Underneath, a robot's cast base is open, and it needs closing before the robot goes onto its floor plate. A coil of cable, a few kilograms, rests on this part through a slide sheet and turns with the robot.

Datum: the base's axis and the floor of a round recess in its underside, 468 mm across and 9 mm deep. A gasket and the slide sheet come first and take up 3.7 mm. Eight M5 threads lie on a 448 mm circle, 45° apart. Midway between two of them a channel leads from the recess to the outside. The slide sheet covers the whole recess but for its screw holes and an 8 mm drain hole, 200 mm from the axis on the channel's side. Nothing may stand below the base's sole. Water that gets in must be able to run out toward that channel.

300 a year, IP54 hall.

Between the 3.7 mm stack and the sole, 5.3 mm remain. A flat disc of 4 mm mild steel uses most of that and keeps 1.3 mm off the floor plate, so the base always stands on its own sole.

Four millimetres also lets the M5 countersunk heads lie flush, with about 1 mm of straight hole left under them, and carries the cable coil without a rib.

The disc is 466 mm across, 1 mm clear of the recess all round. It is laser-cut, then drilled and countersunk through a jig, so that all eight holes match the base.

One hole of 6 mm, 200 mm from the centre and in line with the channel, drains the inside. It lies inside the screw circle, so the rim stays unbroken. The steel is powder-coated, since its lower side may stay damp.

CAD program (CadQuery, mm):

```python
"""Base cover, drawn upside down: z = 0 is its upper face, 3.7 mm below the recess floor; z points down to the sole, and -y toward the channel."""

import cadquery as cq

BASE_COVER_D = 466
BASE_DRAIN = (0, -200)
CLEARANCE = {5: 5.5}
COVER_THICK = 4

plate = (
    cq.Workplane("XY")
    .circle(BASE_COVER_D / 2)
    .pushPoints([BASE_DRAIN])
    .circle(6 / 2)
    .extrude(COVER_THICK)
)

# Holes for screws ISO 10642 M5.
plate = (
    plate.faces(">Z")
    .workplane(origin=(0, 0, COVER_THICK))
    .polarArray(448 / 2, 22.5, 360, 8)
    .cskHole(CLEARANCE[5], 11.2, 90)
)

result = plate
```
